- Four cables leave a robot's frame and loop across its shoulder joint. This piece holds the shelf for their clamp, and keeps slack cable away from a moving lug.
- Datum: the shoulder axis; x forward, z up, in millimetres. The piece lies on a flat face of the frame.
- Frame: two M8 threads at (111, −304) and (147, −289).
- Shelf: a steel plate 108 wide and 8 thick, standing square out from the frame's face for 91 mm. Its underside lies at z = −324 and its middle at x = 42. It is joined for good.
- The lug sweeps a circle of 303 mm radius below and behind the axis. Cables must be kept off it as far back as x = −200.
- The lug is slotted from 36 mm behind the plane of the frame's face to 14 mm in front of it. In the slot moves the eye of a balancer's rod, which sweeps a radius of 291 mm. The rod is 50 mm thick, and its middle lies 11 mm behind that plane. With the arm right back, it runs from the eye at (−38, −243) toward a pivot at (−685, −110).
- Load: 100 N on the clamp, 76 mm out from the frame's face.
- Factory air with oil mist. 1,500 a year.

The guard must follow a swept circle, and the shelf needs a firm seat at one end. A single flat plate does both, laser-cut from 8 mm S235, which welds well.

The strip is an arc on a 324 mm radius, 34 mm wide. Its inner edge lies at 307 mm, outside the lug's 303 mm. The arc starts at 233°, which leaves 7 mm between its rounded rear end and the balancer's rod when the arm leans right back; from 229° that end would run about 2 mm into the rod. The strip still reaches back to x = −212. A wider foot takes the two M8 screws.

The shelf drops into a notch 109 mm wide, which leaves 0.5 mm a side. Its floor sets the shelf's height, so the welder needs no measuring. The notch's rear corner stands 298 mm from the axis, inside the lug's circle, but there it runs in the lug's slot, 6 mm from the slot's wall and 7 mm outside the rod's eye. Below the notch a 26 mm web remains. The clamp's 100 N acts 72 mm from the middle of the plate's thickness and twists this web with 7.2 N m, about 16 MPa.

The edges are broken so that they do not cut the cables' sheaths, and the piece is painted after welding.

The part in CadQuery (millimetres):

```python
"""Cable guide. x points forward, y up and z out from the frame's face; the origin lies 320 behind and 780 below the shoulder axis."""

import math
import cadquery as cq

CLEARANCE = {3: 3.4, 4: 4.5, 5: 5.5, 6: 6.6, 8: 9, 10: 11, 12: 13.5, 16: 17.5, 24: 25}


class Clamp:
    """The cables of those axes, side by side."""
    def __init__(self, axes):
        self.axes = axes

    row = property(lambda self: sum(CABLE_SIZES[axis] + CABLE_GAP for axis in self.axes))
    bridge = property(lambda self: self.row + 10)
    pitch = property(lambda self: self.bridge + 24)
    length = property(lambda self: self.pitch + 16)


def polar(radius, angle, centre=(0, 0)):
    return centre[0] + radius * math.cos(math.radians(angle)), centre[1] + radius * math.sin(math.radians(angle))


SHOULDER = (320, 780)  # axis 2: ahead of axis 1, above the floor
CABLE_SIZES = {1: 16, 2: 18, 3: 16, 4: 12, 5: 12, 6: 10}
CABLE_GAP = 1
CLAMP = Clamp(range(3, 7))
CLAMP_WIDTH = 30
BOSS_END = -236
GUIDE_RADIUS, GUIDE_WIDTH, GUIDE_THICKNESS, GUIDE_ANGLES = 324, 34, 8, (233, 299)  # its rear end clears the balancer's rod
GUIDE_FOOT, GUIDE_FOOT_ANGLE = (56, 84), 295
GUIDE_CLAMP, GUIDE_SHELF_TOP, GUIDE_WEB = (362, -312), 464, 26
GUIDE_SHELF = (CLAMP.length + 4, BOSS_END - GUIDE_CLAMP[1] + CLAMP_WIDTH / 2)
GUIDE_TAPS = [polar(GUIDE_RADIUS, a, SHOULDER) for a in (290, 297)]

start, end = GUIDE_ANGLES
middle = (start + end) / 2
inner, outer = GUIDE_RADIUS - GUIDE_WIDTH / 2, GUIDE_RADIUS + GUIDE_WIDTH / 2
start_tip = polar(GUIDE_WIDTH / 2, start - 90, polar(GUIDE_RADIUS, start, SHOULDER))
end_tip = polar(GUIDE_WIDTH / 2, end + 90, polar(GUIDE_RADIUS, end, SHOULDER))

arc = (
    cq.Workplane("XY")
    .moveTo(*polar(outer, start, SHOULDER))
    .threePointArc(polar(outer, middle, SHOULDER), polar(outer, end, SHOULDER))
    .threePointArc(end_tip, polar(inner, end, SHOULDER))
    .threePointArc(polar(inner, middle, SHOULDER), polar(inner, start, SHOULDER))
    .threePointArc(start_tip, polar(outer, start, SHOULDER))
    .close()
    .extrude(GUIDE_THICKNESS)
)

foot = (
    cq.Workplane("XY")
    .rect(*GUIDE_FOOT)
    .extrude(GUIDE_THICKNESS)
    .edges("|Z")
    .fillet(8)
    .rotate((0, 0, 0), (0, 0, 1), GUIDE_FOOT_ANGLE)
    .translate((*polar(GUIDE_RADIUS + 10, GUIDE_FOOT_ANGLE, SHOULDER), 0))
)

shelf_level = GUIDE_SHELF_TOP - GUIDE_THICKNESS
shelf = (
    cq.Workplane("XY")
    .center(GUIDE_CLAMP[0], shelf_level)
    .rect(GUIDE_SHELF[0] + 2 * GUIDE_WEB, 2 * GUIDE_WEB)
    .extrude(GUIDE_THICKNESS)
    .edges("|Z")
    .fillet(GUIDE_WEB - 1)
)
shelf_gap = (
    cq.Workplane("XY")
    .center(GUIDE_CLAMP[0], shelf_level + GUIDE_WIDTH)
    .rect(GUIDE_SHELF[0] + 1, 2 * GUIDE_WIDTH)
    .extrude(GUIDE_THICKNESS)
)

holes = cq.Workplane("XY").pushPoints(GUIDE_TAPS).circle(CLEARANCE[8] / 2).extrude(GUIDE_THICKNESS)

result = arc.union(foot).union(shelf).cut(shelf_gap).cut(holes)
```
